This is the moving member of a telescopic robot arm with 500 mm of stroke. Distances run forward from its rear end.

- Rear guide: a sleeve of 68.06 mm bore, fixed on the tube from 0 to 28, held by two M5 set screws at 14, left and right.
- Front guide: 68.15 mm bore, in the outer tube; the tube slides through it.
- Key: 10 mm wide, 90 mm long with round ends, 7.8 mm high, from 29 to 119 on the underside. It runs in a keyway whose floor is at 39 mm radius.
- Wrist socket: 68.12 mm bore, from 660 to 708, with M6 screws at 672, above and below.
- Inside: a coiled cable 47 mm across. It slides over the rear edge and leaves through the socket's right side, from 684 on, 26 mm wide.

Bending at the front guide reaches 500 N·m. Rain and grit; 12 a year.

Both guides and the socket ask for 68 mm outside. I take drawn tube in aluminium 6061-T6, 70 mm outside with a 58 mm bore, sawn to 708 mm. As drawn, its outside can stray by a tenth of a millimetre or more, and the rear guide leaves only 0.06 mm. So the outside is turned, centred by the bore, to finish at 67.95 to 68.00 mm over the anodising. Centred, the coiled cable keeps over 5 mm all round.

The plain section has a modulus of 14.5 cm³, so 500 N·m gives 34 MPa. The key seat adds a few more. Strength is ample; the 5 mm wall is there for threads and key. The M5 and M6 screws get their thread in it, and the seat can be 3 mm deep. That puts the key's outer face at 38.8 mm radius, 0.2 mm off the keyway's floor. Only 2 mm of wall remains under the key.

The bore opens to 64 mm over the last 8 mm at the rear, so the cable doesn't scrape on a sharp edge. At the front, a 26 mm slot open to the end lets it out sideways.

Hard anodising gives the guides a surface that resists grit.

CAD program (FreeCAD, mm):

```python
"""Sliding tube. z runs forward, with the rear end at z = 130; y is up and x to the left."""

import FreeCAD as App
import Part
from FreeCAD import Vector

STROKE = 500
UPPER_ARM = 985
TUBE_V = 42
TUBE_END = 774
SLIDER_D, SLIDER_BORE, SLIDER_START, SLIDER_END, SLIDER_EDGE = 68, 58, 130, 838, 1
SLIDER_MOUTH = (64, 8)
GUIDE_L = 28
GUIDE_LIP = 3
KEY_W = 10
KEY_L = 90
KEY_FLOOR = 31
GUIDE_SCREW, KEY_END = SLIDER_START + GUIDE_L / 2, TUBE_END + GUIDE_LIP - GUIDE_L - STROKE
LEAD_WAY = (-171, -149, TUBE_V - 13, TUBE_V + 13)
SOCKET_SCREW_U = -183


def turned(*profile):
    """Revolves corners (diameter, z) about the z axis."""
    points = [Vector(d / 2, 0, z) for d, z in profile]
    face = Part.Face(Part.makePolygon(points + points[:1]))
    return face.revolve(Vector(0, 0, 0), Vector(0, 0, 1), 360)


def key_plan(y, play=0.0):
    r = (KEY_W + play) / 2
    z0, z1 = KEY_END - KEY_L + KEY_W / 2, KEY_END - KEY_W / 2
    a, b = Vector(-r, y, z0), Vector(-r, y, z1)
    c, d = Vector(r, y, z1), Vector(r, y, z0)
    return Part.Face(Part.Wire([
        Part.LineSegment(a, b).toShape(),
        Part.Arc(b, Vector(0, y, z1 + r), c).toShape(),
        Part.LineSegment(c, d).toShape(),
        Part.Arc(d, Vector(0, y, z0 - r), a).toShape(),
    ]))


u0, _, v0, v1 = LEAD_WAY
outside = -SLIDER_D / 2 - 1

tube = turned(
    (SLIDER_BORE, SLIDER_START + SLIDER_MOUTH[1]),
    (SLIDER_BORE, SLIDER_END),
    (SLIDER_D - 2 * SLIDER_EDGE, SLIDER_END),
    (SLIDER_D, SLIDER_END - SLIDER_EDGE),
    (SLIDER_D, SLIDER_START + SLIDER_EDGE),
    (SLIDER_D - 2 * SLIDER_EDGE, SLIDER_START),
    (SLIDER_MOUTH[0], SLIDER_START),
)

key_way = key_plan(outside, 0.1).extrude(Vector(0, -KEY_FLOOR - outside, 0))
tube = tube.cut(key_way)

# way for the spiral cord
cord_way = Part.makeBox(-20 - outside, v1 - v0, SLIDER_END + 10 - (UPPER_ARM + u0),
                        Vector(outside, v0 - TUBE_V, UPPER_ARM + u0))
cord_way = cord_way.makeFillet(6, [e for e in cord_way.Edges if e.BoundBox.XLength > 1])
tube = tube.cut(cord_way)

socket_screw = Part.makeCylinder(6 / 2, 2 * SLIDER_D, Vector(0, -SLIDER_D, UPPER_ARM + SOCKET_SCREW_U), Vector(0, 1, 0))
tube = tube.cut(socket_screw)

guide_screw = Part.makeCylinder(5 / 2, 2 * SLIDER_D, Vector(-SLIDER_D, 0, GUIDE_SCREW), Vector(1, 0, 0))
tube = tube.cut(guide_screw)

result = tube.removeSplitter()
Part.show(result)
```
